The visible outer half of a toy dog's left rear leg. With the inner half it must also hold the paw, which has no fastener of its own to the leg.

Measured from the hip axis and the seam plane (x down the leg, y toward the toes, z outward):
- The inner half has screw tubes at (46, -11) and (23, -8). They reach 0.8 mm past the seam, have 4.4 mm mouths and take 2 x 6 mm thread-forming screws from inside, through 1.6 mm.
- The hub's cap and screw head stand out to z 4.3, within 8.6 mm of the axis.
- The paw's neck spans y -19 to -5 and reaches z 7. At its upper end, lugs from x 51.8 to 53.4 reach z 8.8, over y -15.5 to -8.5. The paw's top is at x 55.2.
- A forced leg slips at 0.4 N m about the hip.
- No screw may show outside.
- Yearly need: 200,000.

Since the paw has only a neck with lugs, the ankle itself has to be the lock. I close the shell's lower end with a floor about 2 mm thick and cut a notch in it, open to the seam and reaching z 7.15. The neck fits in the notch, and the lugs lie 1.65 mm behind its edge, in a recess 0.6 mm deep. Once the two halves are shut, the paw can't come out unless a floor or a lug gives way.

The shell is ABS, moulded with 1.6 mm walls and parted at the seam. The notch's sides lean by 4°, because the mould's halves shut on each other there. The inside corner between floor and cuff is rounded.

Two posts, 4.2 mm across, end at the seam and enter the tubes. Their 1.5 mm holes take the screws over 4.4 mm, and the outer face stays unbroken. If the holes ended at z 7, just past the screws, the posts would be solid beyond them, about 4.6 mm thick on a 1.6 mm wall, and would leave sink marks on the visible face. So the holes run on, about 1.4 mm across, to the wall's inner face, near z 12.8 in the lower post and 9.5 in the upper. That leaves the posts' own walls about 1.6 mm thick at the foot, as thick as the shell's. The usual rule is 60% of that, so a faint mark may still show, and the first mouldings must be looked at for it. The load from a forced leg is small: 0.4 N m is about 7 N at the ankle. But the hip's slipping doesn't limit a pull on the paw along the leg. At 90 N, a usual pull in toy tests, each half's floor takes 45 N, about 3.7 mm from the cuff's wall in this half and 4.6 mm in the inner one. Spread over some 14 mm of floor, 1.4 mm thick, that would be about 36 MPa here and 45 MPa there, and ABS yields at 40 MPa or so. So this floor is 2 mm thick, which brings the stress down to about 18 MPa. Only in the recess is it 1.4 mm, so that the lugs fit as they are. At the recess's edge, 1.1 mm from the load, 45 N on 7.6 mm of floor makes about 20 MPa. I ask the inner half's designer for the same floor, 2 mm thick, with its recess reaching z -6.1: that makes about 22 MPa there, and without it the inner floor would yield. The ankle still needs a pull test before the mould is made.

The model, in CadQuery:

```python
"""Left rear outer. It is the right one mirrored in the seam plane, so in the result outward is -z; x and y are the brief's."""

import math
import cadquery as cq

TRACK = 69
DRAFT, HOLE_DRAFT = 1, 0.6
SKIN_DRAFT = 1.5
SHUT_OFF_DRAFT = 4               # where the mould's halves shut on each other along the pull
GAP = 0.1
SMALL_PILOT, SMALL_BOSS = 1.5, 4.2                  # thread-forming pan heads
# each skin: rows, full, closed, steps
REAR_LEG = (((-16.5, -7, 5.5, -5.5, 6, 0), (-9, -18, 16, -6, 11.5, 0), (6, -16, 17.5, -6, 12.5, 0),
             (20, -13.5, 15.5, -6, 12.5, 0), (32, -19.5, 10.5, -6, 11, 0), (44, -29, 1, -7.5, 11, 0),
             (55.5, -26, -5, -7, 9.5, 0)), 2.5, (True, False), 25)
REAR_CUFF = (((31.5, -14, -1, -3.5, 7.5, 0), (33, -21, 2, -10.5, 14.5, 0), (42, -27, 4, -12.5, 15, 0),
              (52.5, -30, 4.5, -12, 14, 0), (55.5, -28, 2.5, -10.5, 12.5, 0)), 2.7, (False, False), 13)
LEG_WALL, LEG_SEAM = 1.6, 33
PAW_Z = TRACK / 2 - LEG_SEAM
REAR_ANKLE = 55
REAR_SCREWS = ((46, -11), (23, -8))
PAW_NECK = (7, 5.5)
PAW_NECK_Y = -12
PAW_LUG = (3.5, 1.8)             # half width; how far it stands out from the neck
ANKLE_FLOOR = 2                  # at 1.4 a 90 N pull on the paw would bring it near yield


def tan(degrees):
    return math.tan(math.radians(degrees))


def both(half, middle=0):
    return middle - half, middle + half


def drafted(x, y, z, draft=DRAFT):
    """A block that has its sizes at the first z, and grows by the draft toward the second."""
    width, depth, height = x[1] - x[0], y[1] - y[0], z[1] - z[0]
    grow = abs(height) * tan(draft)
    return (
        cq.Workplane("XY", origin=(sum(x) / 2, sum(y) / 2, z[0]))
        .rect(width, depth)
        .workplane(offset=height)
        .rect(width + 2 * grow, depth + 2 * grow)
        .loft(ruled=True)
    )


def post(x, y, length, depth):
    """Past the screw its hole runs on, narrower, to the wall: a solid foot would leave a sink mark."""
    def core(z):
        return (SMALL_PILOT - 0.25) / 2 + (length + GAP - z) * tan(HOLE_DRAFT)

    lead = 0.2
    boss = SMALL_BOSS / 2
    mouth = SMALL_PILOT / 2 + (depth - lead) * tan(HOLE_DRAFT)
    profile = [
        (mouth + lead, 0), (boss - lead, 0), (boss, lead), (boss + length * tan(DRAFT), length),
        (core(length), length), (core(depth), depth), (SMALL_PILOT / 2, depth), (mouth, lead),
    ]
    return (
        cq.Workplane("XZ", origin=(x, y, 0))
        .polyline(profile).close()
        .revolve(360, (0, 0, 0), (0, 1, 0))
        .rotate((x, y, 0), (x, y, 1), -80)
    )


def blend(rows, t):
    """The row at t, 0 to 1, on the cubic B-spline of these control rows."""
    spans = len(rows) - 3
    knots = [min(max(k - 3, 0), spans) for k in range(len(rows) + 4)]
    i = min(int(t * spans), spans - 1)
    near = list(rows[i:i + 4])
    for level in (1, 2, 3):
        for j in range(3, level - 1, -1):
            share = (t * spans - knots[i + j]) / (knots[i + j + 4 - level] - knots[i + j])
            near[j] = [a + (b - a) * share for a, b in zip(near[j - 1], near[j])]
    return near[3]


def inset_rows(skin_rows, closed, wall):
    """The skin's control rows, moved in by the wall, with a small flat at each closed end."""
    def tip(row):
        return (row[0], *both(1, (row[1] + row[2]) / 2), *both(0.6, row[5]), row[5])

    rows = [tip(skin_rows[0])] * closed[0] + list(skin_rows) + [tip(skin_rows[-1])] * closed[1]
    moved, last = [], len(skin_rows) - 1
    for k, row in enumerate(skin_rows):
        at = k + closed[0]
        a, b = rows[max(at - 1, 0)], rows[min(at + 1, len(rows) - 1)]
        slopes = [math.atan2((b[i] - a[i]) * (-1) ** i, b[0] - a[0]) for i in range(1, 5)]
        shift = {0: closed[0], last: -closed[1]}.get(k, sum(map(math.sin, slopes)) / 4)
        sizes = [row[i] - (-1) ** i * wall * (1 - shift * math.sin(s)) / math.cos(s) for i, s in enumerate(slopes, 1)]
        moved.append((row[0] + wall * shift, *sizes, row[5]))
    return [tip(moved[0])] * closed[0] + moved + [tip(moved[-1])] * closed[1]


def even_rows(control, count):
    """Rows at even steps along the skin, so that the loft through them doesn't bulge."""
    fine = [blend(control, k / 400) for k in range(401)]
    run = [0]
    for a, b in zip(fine, fine[1:]):
        run.append(run[-1] + math.hypot(b[0] - a[0], max(abs(q - p) for p, q in zip(a[1:5], b[1:5]))))
    targets = [run[-1] * k / (count - 1) for k in range(count)]
    return [next((row for row, at in zip(fine, run) if at >= target), fine[-1]) for target in targets]


def section(row, power, past):
    """A superellipse arc across x, leaning in by the draft, and closed by straight lines that far past the seam."""
    x, y0, y1, _, z1, mid = row
    y, half, high = (y0 + y1) / 2, (y1 - y0) / 2, z1 - mid
    lean = min(abs(high) * tan(SKIN_DRAFT), half / 4)
    points = []
    for k in range(15):
        c, s = math.cos(k * math.pi / 14), abs(math.sin(k * math.pi / 14))
        r = (abs(c) ** power + s ** power) ** (-1 / power)
        points.append(cq.Vector(x, y + (half - lean * r * s) * r * c, mid + high * r * s))
    ends = [cq.Vector(0, -lean, s * high) * (math.pi / 14) for s in (1, -1)]
    arc = cq.Edge.makeSpline(points, tangents=ends, parameters=list(range(15)), scale=False)
    corners = [cq.Vector(x, *p) for p in ((y0, mid), (y0, mid - past), (y1, mid - past), (y1, mid))]
    return cq.Wire.assembleEdges([arc] + [cq.Edge.makeLine(a, b) for a, b in zip(corners, corners[1:])])


def body(skin, wall=0):
    """The half above the seam of the solid inside the skin, or that far inside it.
    With a wall it runs past the seam and past open ends, so that a shell is the one less the other."""
    skin_rows, full, closed, steps = skin
    rows = even_rows(inset_rows(skin_rows, closed, wall), steps)
    if not wall:
        half = cq.Solid.makeLoft([section((*row[:5], -0.2), full, 1) for row in rows])
        return cq.Workplane(obj=half).cut(cq.Workplane("XY", origin=(0, 0, -2.5)).box(400, 400, 5))
    rows = [row for row in rows if row[4] > 0]    # the half ends where the wall leaves it no height
    for shut, end, near in zip(closed, (0, -1), (1, -2)):
        if not shut:
            beyond = [a + (a - b) * 0.8 for a, b in zip(rows[end], rows[near])]
            beyond[1:] = rows[end][1:]
            rows = rows + [beyond] if end else [beyond] + rows
    return cq.Workplane(obj=cq.Solid.makeLoft([section(row, full, 2) for row in rows]))


def ankle_notch():
    across = both(PAW_NECK[0], PAW_NECK_Y)
    return drafted((REAR_ANKLE - 2.2, REAR_ANKLE + 2), across, (PAW_Z + PAW_NECK[1] + 1.5 * GAP, -1), SHUT_OFF_DRAFT)


def lug_recess():
    """Room in the ankle's floor for the paw's lugs."""
    half, reach = PAW_LUG[0] + 0.3, PAW_NECK[1] + PAW_LUG[1] + 0.3
    return drafted((REAR_ANKLE - 3, REAR_ANKLE - LEG_WALL + GAP), both(half, PAW_NECK_Y), (PAW_Z + reach, -1), HOLE_DRAFT)


def make_right_rear_outer():
    # the floor closes the ankle, and meets the cuff in a round corner
    floor = drafted((REAR_ANKLE - ANKLE_FLOOR, REAR_ANKLE + 10), both(40), (-3, 16), HOLE_DRAFT)
    leg = body(REAR_LEG, LEG_WALL).cut(floor)
    cuff = body(REAR_CUFF, LEG_WALL).cut(floor)
    cuff = cuff.faces(">X").edges().sort(lambda e: e.Length())[-1].fillet(LEG_WALL / 2)
    shell = body(REAR_LEG).union(body(REAR_CUFF)).cut(leg).cut(cuff)

    # the posts are cut off inside the wall that they stand on
    inside = body(REAR_LEG, LEG_WALL / 2).union(body(REAR_CUFF, LEG_WALL / 2))
    for x, y in REAR_SCREWS:
        shell = shell.union(post(x, y, 16, 7).intersect(inside))

    # all beyond the ankle, whose face leans by the draft
    past_ankle = drafted((REAR_ANKLE, REAR_ANKLE + 30), both(60), (0, 30))
    return shell.cut(past_ankle).cut(ankle_notch()).cut(lug_recess())


result = make_right_rear_outer().mirror("XY")
```
